One press of a thumb should free a robot vacuum's bin, and the bin should lock by itself when pushed home. With y to the rear of the robot's centre and z above the floor, the body's fixed rim has its lower edge at z = 70 and its inner face at y = 167.7. The bin's outer wall has a notch 29.6 mm wide, open from z = 46.3 upward; its skin, round about the robot's centre, is at y = 171 there in the middle. Behind it are two guides 34.4 mm apart, and a ledge beside the notch with its underside at z = 67.7. The water tank's back, at y = 159.7 and up to z = 67.4, closes the catch's room at the front and backs the catch when the rim pushes on it. A spring at y = 165 pushes up from z = 34 with 2 N at 12 mm long and 4 N at 8.5 mm. If the mop snags, the wheels can pull on the lock with 26 N. The volume is 60,000 a year.

Travel is short, so the tooth rises just 2.6 mm behind the rim. Pressing the catch down by 3.5 mm frees it with 0.9 mm to spare, and the thumb pad still stays clear of the notch's floor.

The tooth is 12 mm wide. Its leading face slopes at about 28 degrees, so that the rim pushes the catch down as the bin goes in. At the rim's edge it is still 5.7 mm thick at its sides, and 4.4 mm in the middle, where a pocket comes in from the back. The pocket leaves at least 55 mm² across the tooth, so 26 N makes about 0.5 MPa of shear.

A plate of 34 mm by 2.2 mm runs between the guides. A shelf at its foot sits on the spring, and one at the top meets the wall's ledge on both sides of the notch and sets the rest position. The pad, 29 mm wide, leaves about 13 mm above it for the thumb. If it stopped 0.4 mm inside the skin in the middle, its corners would stand 0.2 mm proud, because the skin is round and the pad's end is straight. So it ends at y = 170.2, which is 0.8 mm inside in the middle and still 0.2 mm inside at the corners.

All shelves point the same way, so an ABS moulding opens from front to back without a slide. A solid tooth would be a block about 5.5 mm thick on walls of 2 mm, which would sink and hold up each shot. So the tooth has a pocket in its back face, 8 mm wide and 3 mm high, that narrows forward under the slope; this leaves walls of about 2 mm, and about 3.3 mm where they meet the plate.

The part in OpenSCAD (millimetres):

```openscad
/* Bin catch. A thumb goes into the notch in the bin's outer wall and presses the pad down, which draws the tooth from behind the body's rim. */

$fn = 96;

WALL = 2;
DRAFT = 1;
TALL_DRAFT = 0.6;
PANEL_TOP = 70;
CATCH_Y = 159.85;
TOOTH_Y = 167.45;
CATCH_Z = 46;
CATCH_W = 34;
THUMB_Z = [50, 52.5];
THUMB_R = 0.8;

shoulder = PANEL_TOP - 0.3 - WALL;
front = CATCH_Y;
back = front + 2.2;
eps = 0.01;

// A block drawn out along y over span = [from, to]. x is half of its width, z is [from, to].
// It has its sizes at the start and narrows by taper on all four sides.
module slab(x, z, span, taper = DRAFT) {
    way = sign(span[1] - span[0]);
    length = abs(span[1] - span[0]);
    width = 2 * x;
    height = z[1] - z[0];
    narrowing = 2 * length * tan(taper);
    translate([0, span[0], (z[0] + z[1]) / 2])
        rotate([-90 * way, 0, 0])
            linear_extrude(height = length,
                           scale = [1 - narrowing / width, 1 - narrowing / height])
                square([width, height], center = true);
}

// A tapered block with rounded corners, drawn out towards +y.
module rounded_slab(x, z, span, r, taper = DRAFT) {
    length = span[1] - span[0];
    hull()
        for (cx = [-x + r, x - r], cz = [z[0] + r, z[1] - r])
            translate([cx, span[0], cz])
                rotate([-90, 0, 0])
                    cylinder(h = length, r1 = r, r2 = r - length * tan(taper));
}

// Draws a profile in y and z out along x, centred.
module along_x(width) {
    rotate([90, 0, 90])
        linear_extrude(height = width, center = true)
            children();
}

module tooth() {
    along_x(12)
        polygon([
            [front, shoulder - 1],
            [TOOTH_Y, shoulder - 1],
            [TOOTH_Y, PANEL_TOP + 2.6],
            [TOOTH_Y - 0.8, PANEL_TOP + 2.6],
            [front, PANEL_TOP - 1]
        ]);
}

// a pocket from the back leaves the tooth walls of about 2 mm
module pocket() {
    tip = [back, shoulder + 0.1];
    reach = 1.5; // the wedge runs on past the mouth, so only its tip is rounded in the tooth
    intersection() {
        slab(4, [shoulder - 1, PANEL_TOP + 2], [TOOTH_Y + eps, front + 2]);
        along_x(12)
            offset(r = 0.3) offset(delta = -0.3)
                polygon([
                    tip,
                    tip + reach * ([TOOTH_Y, shoulder] - tip),
                    tip + reach * ([TOOTH_Y, shoulder + 3] - tip)
                ]);
    }
}

difference() {
    union() {
        translate([-CATCH_W / 2, front, CATCH_Z])
            cube([CATCH_W, back - front, shoulder - CATCH_Z]);
        slab(CATCH_W / 2, [shoulder - WALL, shoulder], [back - eps, TOOTH_Y - 0.55], TALL_DRAFT);
        slab(CATCH_W / 2, [CATCH_Z, CATCH_Z + WALL], [back - eps, 168.1], TALL_DRAFT);
        rounded_slab(CATCH_W / 2 - 2.5, THUMB_Z, [back - eps, 170.2], THUMB_R, TALL_DRAFT);
        tooth();
    }
    pocket();
}
```
